Design the pivot boss of a rocker arm that carries one drive wheel and one caster of a heavy mobile robot. From the arm's inboard face, measured outboard: the arm is 25.4 mm thick with a 40.2 mm hole for the boss, a fixed lug stands 1.8 mm inboard, and the chassis wall is at 139 mm. A 22 mm pin spans lug and wall, in two dry flanged bushes of 25 mm outside diameter, 21.5 mm long with 1.5 mm flanges. The pin carries up to 13.3 kN upward, centred 49 mm from the datum, while the rocker swings a little over 2° each way; 200 bosses are needed a year.

The load acts outside the arm's own thickness, so the bushes have to stand far apart on both sides of it. The boss fills the whole space: 137.25 mm long, which leaves 0.3 mm beside each bush flange. With the bushes near its ends, the inboard one takes about 8.8 kN, or 8,800 / (22 × 21.5) = 19 MPa, which is low for a slow dry bush.

It is turned from S355 bar, which welds well to the arm. A 40 mm spigot, 25.4 mm long, fills the arm's hole, and the shoulder up to 44.45 mm sets the boss square against the plate. The wall is 7.5 mm at the spigot and 9.7 mm beyond it. Welding pulls the bore, so the 25 mm seat for the bushes is reamed afterwards. Both ends of the bore are chamfered 1.5 mm × 45°, which starts the bushes as they are pressed in and clears the radius under their flanges, about 1 mm. On a sharp edge that radius would ride and hold the flange off by up to 1 mm, where only 0.3 mm is left beside it. Outside the chamfer's 28 mm mouth, the 32 mm flange still seats on a ring 2 mm wide.

The part in build123d (millimetres):

```python
"""Swing boss."""

from build123d import *

PLATE_6 = 6.35
PLATE_25 = 25.4
LEAD_IN = 0.8
WALL_X = 515
INSIDE_X = WALL_X - PLATE_6
GEAR_X = 395 - PLATE_25
SWING_BUSH = (25, 21.5, 32, 1.5)
BUSH_LEAD = 1.5  # chamfer at both ends of the bore: clears the radius under a bush's flange
BOSS_D = 44.45
BOSS_SPIGOT = 40
END_PLAY = 0.3
BOSS_L = INSIDE_X - SWING_BUSH[3] - END_PLAY - GEAR_X


def turned(points):
    """A solid of revolution about z from its half section (radius, z)."""
    with BuildPart() as part:
        with BuildSketch(Plane.XZ):
            with BuildLine():
                Polyline(*points, close=True)
            make_face()
        revolve(axis=Axis.Z)
    return part.part


bore, spigot, out = SWING_BUSH[0] / 2, BOSS_SPIGOT / 2, BOSS_D / 2

result = turned([(bore + BUSH_LEAD, 0), (spigot - LEAD_IN, 0), (spigot, LEAD_IN), (spigot, PLATE_25), (out, PLATE_25), (out, BOSS_L - LEAD_IN), (out - LEAD_IN, BOSS_L),
                 (bore + BUSH_LEAD, BOSS_L), (bore, BOSS_L - BUSH_LEAD), (bore, BUSH_LEAD)])
```
